A pinion shaft in a robot's gearbox should have 0.2 mm of end float between its two roller bearings. The castings vary by more than that, so something behind one bearing must take up the rest.

- Pocket: 42 mm bore, with a floor that supports only outside 38 mm.
- Bearing's outer ring: 42 mm outside, 34 mm inside at that face.
- The inner ring, up to 28 mm across, turns and must touch nothing.
- Space to fill: 0.5 mm nominal, 0.2 to 0.8 mm in practice.
- Runs in oil or grease, with modest end thrust.
- 400 a year, chosen by the fitter after measuring.

Only the still outer ring may be backed up, so the shim is a narrow flat washer of nearly the same width as that ring's face. Inside it measures 34 mm, which keeps it 3 mm clear of the turning inner ring. Outside it measures 41.6 mm, so it drops into the 42 mm pocket without tools and still rests on the floor with a band 1.8 mm wide.

Thickness is the real function. I draw 0.5 mm and stock it from 0.2 to 0.8 mm. Grinding a thick spacer to measure would work too, but it takes a machine at every assembly.

The washers are laser-cut from stainless shim stock, whose rolled thickness is accurate enough as it comes.

CAD program (CadQuery, mm):

```python
"""Gear shim. Sets a pinion shaft's end float."""

import cadquery as cq

SHIM_T = 0.5  # nominal; each is chosen on assembly from 0.2 to 0.8

GEAR_BEARING_OUTSIDE = 42  # NJ1004

bore = 34
outside = GEAR_BEARING_OUTSIDE - 0.4
thickness = SHIM_T

result = cq.Workplane("XY").circle(outside / 2).circle(bore / 2).extrude(thickness)
```
